The top of a sensor mast is a folded steel arch, and its two sloping legs need a tie between them.

- The legs are 6 mm thick and 60 mm deep, and lean inward by 33.4° from upright.
- At the tie's height their inner faces are 372.5 mm apart.
- People will use it as a handle: 300 N at the middle, in any direction.
- A navigation scanner stands on the arch, so the joint must have no play.
- No sharp edges for the hand.
- Painted together with the mast; 200 a year.

If people will grab it, a round tube is the right section: comfortable in the hand and equally stiff in every direction. I take 30 × 2 mm tube in S235, which welds to the arch and leaves no play.

Taken as simply supported, 300 N at the middle gives 300 × 372.5 / 4 = 27,900 N mm. The tube's modulus is 1,155 mm³, so the stress is 24 MPa. The 30 mm diameter also sits well inside the legs' 60 mm depth, with 15 mm on each side for the weld.

Both ends are sawn at 33.4°, so that they lie flat on the sloping legs and the weld has no gap to fill. The length is 372.5 mm on the axis, and the upper side is the shorter one. Sawing is all the shaping it needs.

The part in CadQuery (millimetres):

```python
"""Upper rung."""

import math
import cadquery as cq

SIDES = (1, -1)
LADDER_X = 266
ARCH_T = 6
ARCH_KNEE = 1628
ARCH_HALF = 138
ARCH_Z = 1822
ARCH_SLANT = math.atan((LADDER_X - ARCH_HALF) / (ARCH_Z - ARCH_KNEE))
RUNG_D, RUNG_WALL, RUNG_ZS = 30, 2, (1472, 1738)
UPPER_RUNG_HALF = LADDER_X - (RUNG_ZS[1] - ARCH_KNEE) * math.tan(ARCH_SLANT) - ARCH_T / math.cos(ARCH_SLANT)
half = UPPER_RUNG_HALF
mitre = ARCH_SLANT

tube = (
    cq.Workplane("YZ")
    .circle(RUNG_D / 2)
    .circle(RUNG_D / 2 - RUNG_WALL)
    .extrude(half + RUNG_D, both=True)
)

# side view of the rung between its two mitred ends
lean = RUNG_D * math.tan(mitre)
low, high = [
    [(side * (half - z * lean), z * RUNG_D) for side in SIDES]
    for z in (-1, 1)
]
envelope = (
    cq.Workplane("XZ")
    .polyline(low + high[::-1])
    .close()
    .extrude(RUNG_D, both=True)
)

result = tube.intersect(envelope)
```
